Eight tubes in a pipetting head each carry a disposable tip and lead a piston's air to it; 12,000 are needed a year, tooling spread over four years. Measured up from the tube's lower end, the tip needs a cone 4.75 mm across at 0, widening 0.07 mm per mm for 10 mm, and an ejector with 6.1 mm holes slides below 14 mm; a 7 mm hole, entered from above, locates the tube from 57 to 67.3 mm, and a cushion at 68.5 mm presses it with 30 N onto a flat wall at 72 mm. Under that wall the tube houses an O-ring 3.8 x 1.5 mm on a back-up ring 6.4 x 0.5 mm, for a 4 mm piston that reaches down to 26 mm, while pickup loads it with 20 N, neighbours stand at 9 mm pitch within 0.1 mm, and wiping is with 70% ethanol.

Over four years 48,000 tubes share one mould, so I mould them in PC-ABS instead of turning long bores. No diameter, inside or out, shrinks toward the 72 mm end. The part therefore leaves the mould along its axis, with no parting line on cone or gland. The core pin can be held at both ends.

The bore widens from 4.35 mm at 25 mm to 5.15 mm under the seal. It follows the outside, which keeps the wall at about 0.9 to 1 mm below the flange. The 6.5 mm gland leaves 1.25 mm for a 1.5 mm cord, a squeeze of 17%.

The 8.7 mm flange leaves 0.3 mm to its neighbour. Pickup puts 20 N on about 13 mm² at the cone, or 1.5 MPa. The 6.9 mm shank can shift 0.05 mm each way in its hole, so two neighbours can use up the whole pitch tolerance; real rows must be measured.

The part in CadQuery (millimetres):

```python
"""Barrel."""

from math import radians, tan
import cadquery as cq

DRAFT = 1
CONE_D, CONE_TAPER, CONE_L, CONE_CHAMFER = 4.75, 0.07, 10, 0.2
BARREL_L, WAIST_X, WAIST_D = 72, 25, 6.2
SEAT_D, SEAT_L, SEAT_PLAY, FLANGE_D, FLANGE_H, FLANGE_R = 7, 4, 0.1, 8.7, 3.5, 0.3
MOUTH_D, BORE_LOW_D, BORE_HIGH_D = 2.8, 4.35, 5.15  # an even wall from flange to cone
GLAND_D = 6.5
GLAND_H = 1.8
GLAND_LEAD = 0.3
BACKUP_T = 0.5


def lean(height, angle):
    return height * tan(radians(angle))


def turned(profile):
    """A solid of revolution about Z from (diameter, height) corners."""
    return (
        cq.Workplane("XZ")
        .polyline([(d / 2, z) for d, z in profile])
        .close()
        .revolve(360, (0, 0, 0), (0, 1, 0))
    )


flange, gland, seat = BARREL_L - FLANGE_H, BARREL_L - GLAND_H - BACKUP_T, SEAT_D - SEAT_PLAY
barrel = turned([
    (MOUTH_D, 0), (CONE_D - 2 * CONE_CHAMFER, 0), (CONE_D + CONE_TAPER * CONE_CHAMFER, CONE_CHAMFER),
    (CONE_D + CONE_TAPER * CONE_L, CONE_L), (WAIST_D, WAIST_X), (seat, flange - SEAT_L), (seat, flange),
    (FLANGE_D - 2 * lean(FLANGE_H, DRAFT), flange), (FLANGE_D, BARREL_L), (GLAND_D + GLAND_LEAD, BARREL_L),
    (GLAND_D, BARREL_L - GLAND_LEAD), (GLAND_D, gland), (BORE_HIGH_D, gland), (BORE_LOW_D, WAIST_X)])

result = (
    barrel
    .edges(cq.selectors.BoxSelector((-1, -1, flange - 0.01), (1, 1, flange + 0.01)))
    .edges(cq.selectors.RadiusNthSelector(0))
    .fillet(FLANGE_R)
)
```
